Each finger of a small robot's claw is held in front of the palm by a geared arm, and needs a second support behind it so that it doesn't twist. The pivot there is a nylon spacer, 5 mm outside and 3 mm long, fixed to the palm's back by an M2.5 screw with a 5 mm head. The finger's bar ends 0.4 mm behind the palm; it is 9.5 mm wide, from 15 to 24.4 mm off the pivot, and has a 6.2 mm square hole centred at 19.7 mm. The front arm's peg fills that hole up to 5 mm from its end, and a 2.9 x 16 mm screw from behind has to draw both arms together. The finger swings 45°, and the servo gives at most 0.18 N m. Twenty are made a year, for dry indoor use.

Support without drive needs only a pivot, a short arm and a way to hold the finger square. Sintered PA12 does all three in one piece, printed with the bore upright so that it comes out round.

The arm is 4 mm thick and widens from 7.5 mm at its 11 mm hub to 9.5 mm, the width of the finger's bar. Its bore is 5.2 mm, for 0.2 mm of running clearance on the spacer. A 6 mm recess behind it makes room for the screw's head.

A 6 mm square peg, 4.5 mm long, enters the finger's hole and stops 0.5 mm short of the front arm's peg. The screw therefore pulls both arms against the bar, and not the pegs against each other. It passes through a 3.4 mm hole and reaches 16 - 4 - 4.5 - 0.5 = 7 mm into the front peg.

The part in build123d (millimetres):

```python
"""Back arm."""

from build123d import *

PLAY = 0.2  # printed pieces that are pushed together
LEAD = 0.4  # lead-in chamfers
CLEAR_3 = 3.4
HORN_WEB = 1.2
HORN_SUNK = 2
MICRO_UP = 6.8
MICRO_DOWN = 15.9
MICRO_COLLAR_H = 4
MICRO_SPLINE_H = 3
MICRO_TIP = MICRO_UP + MICRO_COLLAR_H + MICRO_SPLINE_H
MICRO_HORN_TOP = MICRO_TIP + HORN_WEB
GEAR_T = 7
PALM_PLATE = 3.7
ARM_T, ARM_GAP = 4, 0.4
PALM_Z = (PALM_PLATE + PLAY + MICRO_DOWN + MICRO_HORN_TOP - HORN_SUNK - ARM_GAP) / 2
ARM_Z = PALM_Z + ARM_GAP
ARM_ANGLE, ARM_L, FINGER_W, ARM_HUB, ARM_NECK = 32, 24.4, 9.5, 11, 7.5
BAR_FROM, PEG, BACK_PEG_L = 15, 6, 4.5
PEG_AT = (BAR_FROM + ARM_L) / 2
SLEEVE_D = 5
SLEEVE_L = 3
SLEEVE_SINK = 6
SLEEVE_RUN = 0.2
LOW = (Align.CENTER, Align.CENTER, Align.MIN)
HIGH = (Align.CENTER, Align.CENTER, Align.MAX)
CUT = Mode.SUBTRACT
Z = Vector(0, 0, 1)


def boss(at, way, d, length, mode=Mode.ADD):
    with Locations(Plane(at, z_dir=way)):
        Cylinder(d / 2, length, align=LOW, mode=mode)


def bore(at, way, d, depth, lead=0.0):
    """A hole from a point on a face, with a lead-in at its mouth."""
    boss(at, way, d, depth, CUT)
    if lead:
        with Locations(Plane(at, z_dir=way)):
            Cone(d / 2 + lead, d / 2, lead, align=LOW, mode=CUT)


def along_arm(side, length, aside=0.0):
    """A point on a finger's arm; side 1 leans toward +x."""
    return Vector(side * aside, -length).rotate(Axis.Z, side * ARM_ANGLE)


def finger_arm(side, peg):
    """Hub and arm on z = 0, with the square peg that enters the finger below."""
    with BuildPart() as arm:
        with BuildSketch():
            Circle(ARM_HUB / 2)
            edge = [(ARM_NECK / 2, 0), (FINGER_W / 2, -BAR_FROM), (FINGER_W / 2, -ARM_L)]
            Polygon(*[(-x, y) for x, y in edge], *edge[::-1], align=None, rotation=side * ARM_ANGLE)
        extrude(amount=ARM_T)
        with Locations(Location(along_arm(side, PEG_AT), side * ARM_ANGLE)):
            Box(PEG, PEG, peg, align=HIGH)
        chamfer(arm.faces().sort_by(Axis.Z)[0].edges(), LEAD)
    return arm.part


def sleeve_bore():
    bore((0, 0, 0), Z, SLEEVE_D + SLEEVE_RUN, ARM_T, LEAD)
    bore((0, 0, PALM_Z + SLEEVE_L - ARM_Z - PLAY), Z, SLEEVE_SINK, GEAR_T)


with BuildPart() as arm:
    add(finger_arm(0, BACK_PEG_L))
    sleeve_bore()
    bore((0, -PEG_AT, ARM_T), -Z, CLEAR_3, ARM_T + BACK_PEG_L)

result = arm.part
```
